We need 4,000 covers a year to close the electronics of a joint actuator against dust and drips and to carry off 7 W from six MOSFETs. Heights count outward from the end of the case's neck, which is Ø75, stepped to Ø72.96 over its last 1 mm, with six M2 threads on Ø69; the board, notched at those screws, has its outer side at 1.6 mm. On that side are the MOSFETs, each 5.15 × 6 × 1 mm, in a row 19.5 mm from the axis under a 39 × 8 × 1.75 thermal pad (6 W/mK) that wants a quarter of squeeze, screw heads 1.6 mm high, and opposite the row, at x = 7 and y = −26, an upright signal socket of 5.75 × 4.25 × 4.05 whose plug must be reachable, with a silicone frame of 11.75 × 10.25 × 3 mm round it that seals between board and cover; the seal of a sideways power socket, 16 mm wide about x = −5, reaches 1.5 mm over the joint.

Heat asks for metal, so the cover is turned and milled from 6061-T6 and anodised black.

The pad sets the depth. The inner floor lies 2.3 mm from the board, which leaves 2.3 − 1 = 1.3 mm over the MOSFETs and squeezes the pad by 26%. Across it the 7 W drop about 7 × 0.0013/(6 × 185 × 10⁻⁶) = 8 K. The screw heads keep 0.7 mm.

With a floor of 1.9 mm, the signal socket ends 0.15 mm inside the outer face. Its window has 0.6 mm of play all round, and the plug's latch stays free. The silicone frame shuts this play off from the electronics: it lies on 2.4 mm of floor round the window, and is squeezed from 3 to 2.3 mm, by 23%.

A lip 0.8 mm high and 1 mm thick goes over the step of the neck, so drips meet a corner and not an open seam. Six lugs stand in from the 2 mm wall through the board's notches and take countersunk M2 screws. A 1.5 mm deep sill in the rim completes the port of the power socket.

CAD program (build123d, mm):

```python
"""Driver cover. Its origin is on its outer face and Z points into the case, so the end of the neck is at Z = 5.8."""

import math
from build123d import *

BREAK = 0.3
M2 = 2
M2_5 = 2.5
CLEAR = {M2: 2.2, M2_5: 2.7}
SMALL_FILLET = 3.2
NECK_D, NECK_H, ROOM_D, REBATE_D, REBATE_H = 75, 7.7, 71, 73, 1
COVER_PCD = 69
COVER_SCREWS = 6
LUG_D = 5.2
PORT_W, PORT_SILL = 16, 1.5  # the port of the power plug runs down into the cover by its sill
COVER_H, COVER_FLOOR, COVER_HEAD_D, COVER_SINK = 5.8, 1.9, 4.48, 0.1  # ISO 10642 M2 heads
CAN_WINDOW_PLAY, CAN_WINDOW_R = 0.6, 1.6
POWER_X = -5
CAN_X = 7
CAN_Y = -26
CAN_W = 5.75
CAN_L = 4.25
ON_BASE = (Align.CENTER, Align.CENTER, Align.MIN)


def polar(radius, angle):
    return radius * math.cos(math.radians(angle)), radius * math.sin(math.radians(angle))


def bolt_circle(pcd, count, start=0):
    return [polar(pcd / 2, start + 360 * k / count) for k in range(count)]


COVER_HOLES = bolt_circle(COVER_PCD, COVER_SCREWS)


def chamfered(*corners):
    """Points of a half section from its corners, (diameter, z) or (diameter, z, chamfer)."""
    spots, points = [Vector(corner[0] / 2, corner[1]) for corner in corners], []
    for k, (corner, spot) in enumerate(zip(corners, spots)):
        neighbours = spots[k - 1], spots[(k + 1) % len(spots)]
        points += [spot + (other - spot).normalized() * corner[2] for other in neighbours] if len(corner) > 2 else [spot]
    return [(point.X, point.Y) for point in points]


def half_section(points):
    with BuildSketch(Plane.XZ) as section:
        Polygon(*points, align=None)
    return section.sketch


def from_below(spots, z):
    return [Location((x, y, z), (180, 0, 0)) for x, y in spots]


def lugged_room(d, lugs, lug_d, corner):
    """A round pocket with screw lugs standing in from its wall."""
    with BuildSketch() as room:
        Circle(d / 2)
        for x, y in lugs:
            with Locations(Location((x, y), math.degrees(math.atan2(y, x)))):
                Circle(lug_d / 2, mode=Mode.SUBTRACT)
                Rectangle(d / 4, lug_d, align=(Align.MIN, Align.CENTER), mode=Mode.SUBTRACT)
        offset(amount=-corner)
        offset(amount=corner)
    return room.sketch


COVER_LIP_H = COVER_H + REBATE_H - 0.2
COVER_SECTION = chamfered(
    (REBATE_D, COVER_LIP_H, 0.2), (NECK_D, COVER_LIP_H, 0.2), (NECK_D, 0, BREAK), (0, 0), (0, COVER_FLOOR),
    (COVER_PCD - LUG_D - 1, COVER_FLOOR), (COVER_PCD - LUG_D - 1, COVER_H), (REBATE_D, COVER_H))


def cover_room():
    return lugged_room(ROOM_D, COVER_HOLES, LUG_D, SMALL_FILLET)


def can_window():
    with BuildSketch() as window:
        with Locations((CAN_X, CAN_Y)):
            RectangleRounded(CAN_W + 2 * CAN_WINDOW_PLAY, CAN_L + 2 * CAN_WINDOW_PLAY, CAN_WINDOW_R)
    return window.sketch


with BuildPart() as cover:
    revolve(half_section(COVER_SECTION), Axis.Z)
    with BuildSketch(Plane.XY.offset(COVER_FLOOR)):
        add(cover_room())
    extrude(amount=COVER_H, mode=Mode.SUBTRACT)
    # Sill of the power plug's port, and window of the signal plug
    with Locations((POWER_X, -ROOM_D / 2, COVER_H - PORT_SILL)):
        Box(PORT_W, NECK_H, COVER_H, align=ON_BASE, mode=Mode.SUBTRACT)
    extrude(can_window(), COVER_FLOOR, mode=Mode.SUBTRACT)
    with Locations(from_below(COVER_HOLES, 0)):
        CounterSinkHole(CLEAR[M2] / 2, COVER_HEAD_D / 2 + COVER_SINK, counter_sink_angle=90)

result = cover.part
```
